The mouth of an oil-filled tank is closed by a bolted cover. This part forms the flange along one short end of the mouth; two long flanges run past its ends.

Measured outward from the mouth's inside edge:

- tank wall below, to be joined oil-tight: 0 to 7.9 mm
- rubber gasket on top: 5 to 19 mm, squeezed from 8 mm thick to 6.35 mm
- steel bar that limits the gasket's squeeze: 21.5 to 53.3 mm
- line of M12 cover bolts: 37.4 mm
- inside of the cover's folded skirt: 65 mm

The mouth is 621 mm wide between the long flanges. Five bolts fall on this end, 116 mm apart and centred; 40 hold the whole cover. Pressure of 35 kPa under the cover pulls each with 0.8 kN. The part stands outdoors, and 600 are needed a year. Plate is stocked in inch sizes.

Everything this flange carries lies in one plane, so it is a flat strip, laser-cut from mild steel plate with its bolt holes and then welded to the wall and the long flanges.

It is 621 mm long to fit between those flanges. Its width of 60 mm supports the whole squeeze bar, which ends at 53.3 mm, and leaves 5 mm to the cover's skirt. The holes sit 7.4 mm outside the strip's centreline, to meet the bolt line at 37.4 mm. They are 14 mm for M12, which gives 40 bolts some freedom to line up after welding.

The bolts pull 29.5 mm outside the wall. Pressure gives 0.8 kN a bolt, and the gasket gives more: squeezed by a fifth, its rubber pushes back with some 1.5 MPa, or 2.4 kN on 14 x 116 mm. At 9.53 mm thick, the sum of 3.2 kN on a 116 mm length bends the strip with about 54 MPa, under a quarter of mild steel's yield of 235 MPa. The rest of the thickness is stiffness, which keeps the gasket's seat flat between bolts.

The model, in build123d:

```python
"""End rim. The origin is the middle of its underside; +y points away from the mouth, whose inside edge is at y = -30."""

from build123d import *

TANK_X, TANK_Y = 712.5, 318.5  # half sizes of the tank, over its walls
COLLAR_T = 7.94  # thickness of the tank wall below
MOUTH_X, MOUTH_Y = TANK_X - COLLAR_T, TANK_Y - COLLAR_T
RIM_W, RIM_T = 60, 9.53
BOLTS_ALONG, BOLT_PITCH_X = 15, 106
BOLTS_ACROSS, BOLT_PITCH_Y = 7, 116
BOLT_HOLE = 14
BOLT_X = (BOLTS_ALONG - 1) * BOLT_PITCH_X / 2


def row(count, pitch):
    """Evenly spaced places about 0."""
    return [(k - (count - 1) / 2) * pitch for k in range(count)]


def slab(length, width, height, holes=(), hole=0):
    with BuildPart() as part:
        with BuildSketch():
            Rectangle(length, width)
            if holes:
                with Locations(*holes):
                    Circle(hole / 2, mode=Mode.SUBTRACT)
        extrude(amount=height)
    return part.part


out = 0
width = RIM_W
thickness = RIM_T

holes = [(y, BOLT_X - MOUTH_X - out - width / 2) for y in row(BOLTS_ACROSS - 2, BOLT_PITCH_Y)]

result = slab(2 * (MOUTH_Y + out), width, thickness, holes, BOLT_HOLE)
```
